- Sets how fast trapped air escapes at the end of an air cylinder's stroke. Fitters turn it by hand.
- All depths are from the cap's outer face, along one stepped bore.
- Recess 11.5 mm in diameter, to 2 mm. A fixed washer with an 8.2 mm hole lies there, its underside at 2 mm.
- Smooth bore 9.5 mm, to 7.9 mm, for an O-ring of 7 x 1.5 mm.
- Thread M5 x 0.5, from 7.9 to 15 mm.
- Side hole 1.8 mm, its middle at 14.4 mm and 1.6 mm off the bore's axis. The trapped air comes in here and leaves through the air hole below; the needle must not block it when open.
- Air hole 2.5 mm, its edge at 16.5 mm; this edge is the seat.
- It must shut fully, open by about three turns, stay below the outer face, and not come out under pressure.
- Air up to 1.5 MPa, with particles to 40 µm; -20 to 70 °C.
- Yearly number: 40,000, two in each cylinder.

Fine control comes from a slow thread and a slender cone. The cone has 20 degrees a side, so a turn of 0.5 mm opens a gap of 0.17 mm, about four times the largest particle.

Free-cutting brass suits a small turned part with a fine thread that works in an aluminium cap. The hexagon socket, for a 3 mm key, is drilled and broached 2.5 mm deep.

A 9.4 mm collar carries the O-ring in a 7.1 mm groove, which squeezes the 1.5 mm cord by 20% in the 9.5 mm bore. Above it the head is 8 mm and passes the washer's hole, while the collar does not. At proof pressure the air pushes outward with about 106 N.

The needle is 15.4 mm long. Shut, its top is 2.5 mm under the face, and the cone seats before the collar reaches the bore's floor. Three turns later the collar meets the washer, with the top still 1 mm under.

CAD program (OpenSCAD, mm):

```openscad
// Cushion needle: z = 0 is the top of its head, +z points out of the cap. Shut, z = 0 lies 2.5 mm under the cap's outer face.

$fn = 96;

EDGE = 0.3;  // broken edge
RECESS_H = 2;
NEEDLE_M = 5;
NEEDLE_PITCH = 0.5;
SEAT_D = 2.5;
SEAT_H = 16.5;
// for a 3 mm hex key, shut with 0.2 N m
HEAD_D = 8;
HEAD_L = 1;
KEY_AF = 3.05;
KEY_H = 2.5;
KEY_DRILL_D = 3.1;
KEY_DRILL_H = 3;
COLLAR_D = 9.4;
COLLAR_L = 4;
NEEDLE_GROOVE_D = 7.1;
RING_GROOVE_W = 2;
NECK_D = 4.2;
NECK_L = 1.5;
NEEDLE_THREAD_END = 11.1;
STEM_D = 3.4;
TIP_D = 1.5;
CONE_ANGLE = 20;
NEEDLE_TURNS = 3;  // from shut until the collar meets the washer
NEEDLE_LIFT = NEEDLE_TURNS * NEEDLE_PITCH;
SEAT_ON_CONE = SEAT_H - (RECESS_H + NEEDLE_LIFT - HEAD_L);
CONE_START = SEAT_ON_CONE - (STEM_D - SEAT_D) / 2 / tan(CONE_ANGLE);
NEEDLE_L = SEAT_ON_CONE + (SEAT_D - TIP_D) / 2 / tan(CONE_ANGLE);
eps = 0.01;

// Height of a twist drill's point.
function point_h(d) = d / 2 / tan(118 / 2);

// Solid turned about Z from a half section through corners [diameter, z].
module turned(corners) {
    rotate_extrude()
        polygon([for (c = corners) [c[0] / 2, c[1]]]);
}

module needle() {
    collar_end = HEAD_L + COLLAR_L;
    difference() {
        turned([
            [0, 0], [HEAD_D - 2 * EDGE, 0], [HEAD_D, -EDGE], [HEAD_D, -HEAD_L], [COLLAR_D, -HEAD_L],
            [COLLAR_D, EDGE - collar_end], [COLLAR_D - 2 * EDGE, -collar_end], [NECK_D, -collar_end],
            [NECK_D, -collar_end - NECK_L], [NEEDLE_M, -collar_end - NECK_L], [NEEDLE_M, EDGE - NEEDLE_THREAD_END],
            [NEEDLE_M - 2 * EDGE, -NEEDLE_THREAD_END], [STEM_D, -NEEDLE_THREAD_END], [STEM_D, -CONE_START],
            [TIP_D, -NEEDLE_L], [0, -NEEDLE_L]
        ]);

        // Ring groove
        translate([0, 0, -HEAD_L - COLLAR_L / 2])
            rotate_extrude()
                translate([NEEDLE_GROOVE_D / 2, -RING_GROOVE_W / 2])
                    square([COLLAR_D - NEEDLE_GROOVE_D / 2, RING_GROOVE_W]);

        // Socket for a 3 mm hex key, broached in a drilled hole
        turned([
            [0, eps], [KEY_DRILL_D, eps], [KEY_DRILL_D, -KEY_DRILL_H],
            [0, -KEY_DRILL_H - point_h(KEY_DRILL_D)]
        ]);
        translate([0, 0, -KEY_H])
            cylinder(r = KEY_AF / 2 / cos(30), h = KEY_H + eps, $fn = 6);
    }
}

needle();
```
